Design the cover for a hand opening in the side wall of a wafer stepper's cabinet. The opening leads to the space over the coolant pump unit. The cover also carries the collar for a 50 mm hose.

All positions are from the centre of the opening, seen from outside, with the machine's docking face to the right. The opening is 314 mm wide and 154 mm high, in flat 2 mm sheet. The wall has four M4 threads, 169 mm to each side and 89 mm above and below. The collar is a steel tube, 50 mm outside and 47 mm inside, 20 mm long. It stands outward, 84 mm to the right and 54 mm up.

A ventilation window starts 107 mm above the centre, and a sheet-metal lid lies 121 mm below it. The cover comes off for service only. 120 a year.

A plain plate laid on the outside of the wall does this job; it needs no recess and no second seat sheet. I cut it by laser from 2 mm DC01, a steel to which the collar can be welded, and paint it with the cabinet.

It measures 362 x 202 mm and so laps the opening by 24 mm on every side. The four 4.5 mm screw holes sit in the middle of that lap, 12 mm from the plate's edge and 12 mm from the opening. The upper edge stays 6 mm below the ventilation window.

The hose hole is 47 mm, the same as the collar's bore, so the tube's end stands on the plate round the hole. Behind it, the opening's upper edge covers only 0.5 mm of the passage.

The part in CadQuery (millimetres):

```python
"""Cheek cover."""

import cadquery as cq

SHEET = 2
SCREW_EDGE = 12
COLLAR_WALL = 1.5
CLEAR = {4: 4.5, 6: 6.6, 8: 9, 12: 13.5}


def middle(rect):
    return (rect[0] + rect[1]) / 2, (rect[2] + rect[3]) / 2


def extent(rect):
    return rect[1] - rect[0], rect[3] - rect[2]


def within(rect, points):
    """The points as measured from the rectangle's middle."""
    return [(u - middle(rect)[0], v - middle(rect)[1]) for u, v in points]


CHEEK_COVER = (-400, -38, 610, 812)
CHEEK_PORT = (-135, 765)


def bore(collar_size):
    return collar_size - 2 * COLLAR_WALL


width, height = extent(CHEEK_COVER)

result = (
    cq.Workplane("XY")
    .rect(width, height)
    .extrude(-SHEET)
    .rarray(width - 2 * SCREW_EDGE, height - 2 * SCREW_EDGE, 2, 2)
    .hole(CLEAR[4])
    .pushPoints(within(CHEEK_COVER, [CHEEK_PORT]))
    .hole(bore(50))
)
```
